The top of a rescue robot must keep out dust and spray, yet open for service. One seal lies between the hull's upper edges and two removable decks. Datum: hull centre, x to the tail.

- Decks cover x −252 to 271, y ±148, and meet at x 116.
- Seats: side plates from y ±140 to ±148; a front bar and flange from x −252 to −227.5; a cross bar from x 106 to 126; the tail sheet's edge from x 268 to 271.
- The fitted gap is 2 mm, held by spacers 5 mm across round every screw.
- Screws: y ±143.5 at x −228, −118, −8, 102, 130, 190, 250; y ±48 at x −233, 111, 121.
- The front deck comes off for every battery change.
- 20 a year.

A single frame with two windows has no joints at the corners, where strips would leak. It is laser-cut from 3 mm foam sheet, which needs no die. In the 2 mm gap the foam is squeezed by a third, and the spacers stop anyone from crushing it further.

The side strips are 9 mm wide, 1 mm more than the plates. A 5 mm spacer hole then keeps 2 mm of foam on both sides, but on the inner side only 1 mm of it lies on the plate and seals; the other 1 mm overhangs and merely keeps the strip from tearing there. The front strip covers the whole 24.5 mm seat, and the cross strip is 20 mm wide, so each deck has its own seal at the seam.

At the tail the seat is only a 3 mm sheet edge. The strip there is 5 mm wide and has no screws, which makes it the weakest part of the seal. The windows' corners have a 3 mm radius against tearing.

The part in OpenSCAD (millimetres):

```openscad
// Deck gasket.

$fn = 96;

HALF_W = 148;
NOSE_X = 274;
NOSE_UPPER = 22;
TAIL_X = 271;
DECK_SEAM_X = 116;
GASKET_T = 3;    // free
GASKET_GAP = 2;  // fitted
GASKET_W = 9;    // wide
TAIL_GASKET_W = 5;
DECK_SPACER = [3.2, 5, GASKET_GAP];  // what each deck screw clamps, so that the foam gives a third
DECK_FRONT_X = -NOSE_X + NOSE_UPPER;
COVER_SCREW_Y = 143.5;
FRONT_DECK_SCREW_X = [-228, -118, -8, 102];
REAR_DECK_SCREW_X = [130, 190, 250];
BAR_W = 20;
BAR_SCREWS = [10, 96];
NOSE_BAR_X = -240;
NOSE_BAR_W = 25;
NOSE_BAR_SCREWS = 14;
eps = 0.01;

// A rectangle by its sides.
module panel(x0, x1, y0, y1, radius = 0) {
    translate([x0, y0])
        if (radius > 0)
            offset(r = radius) offset(delta = -radius) square([x1 - x0, y1 - y0]);
        else
            square([x1 - x0, y1 - y0]);
}

EDGES = [-COVER_SCREW_Y, COVER_SCREW_Y];
function on_bar(x) = [for (k = [-1, 1]) [x, k * BAR_SCREWS[1] / 2]];
FRONT_DECK_SCREWS = concat(
    [for (y = EDGES, x = FRONT_DECK_SCREW_X) [x, y]],
    on_bar(NOSE_BAR_X + NOSE_BAR_SCREWS / 2),
    on_bar(DECK_SEAM_X - BAR_SCREWS[0] / 2)
);
REAR_SEAM_SCREWS = on_bar(DECK_SEAM_X + BAR_SCREWS[0] / 2);
REAR_EDGE_SCREWS = [for (y = EDGES, x = REAR_DECK_SCREW_X) [x, y]];
REAR_DECK_SCREWS = concat(REAR_SEAM_SCREWS, REAR_EDGE_SCREWS);

module gasket() {
    difference() {
        linear_extrude(GASKET_T)
            difference() {
                panel(DECK_FRONT_X, TAIL_X, -HALF_W, HALF_W);
                for (span = [
                    [NOSE_BAR_X + NOSE_BAR_W / 2, DECK_SEAM_X - BAR_W / 2],
                    [DECK_SEAM_X + BAR_W / 2, TAIL_X - TAIL_GASKET_W]
                ])
                    panel(span[0], span[1], GASKET_W - HALF_W, HALF_W - GASKET_W, 3);
            }
        for (p = concat(FRONT_DECK_SCREWS, REAR_DECK_SCREWS))
            translate([p[0], p[1], -eps])
                cylinder(h = GASKET_T + 2 * eps, d = DECK_SPACER[1]);
    }
}

gasket();
```
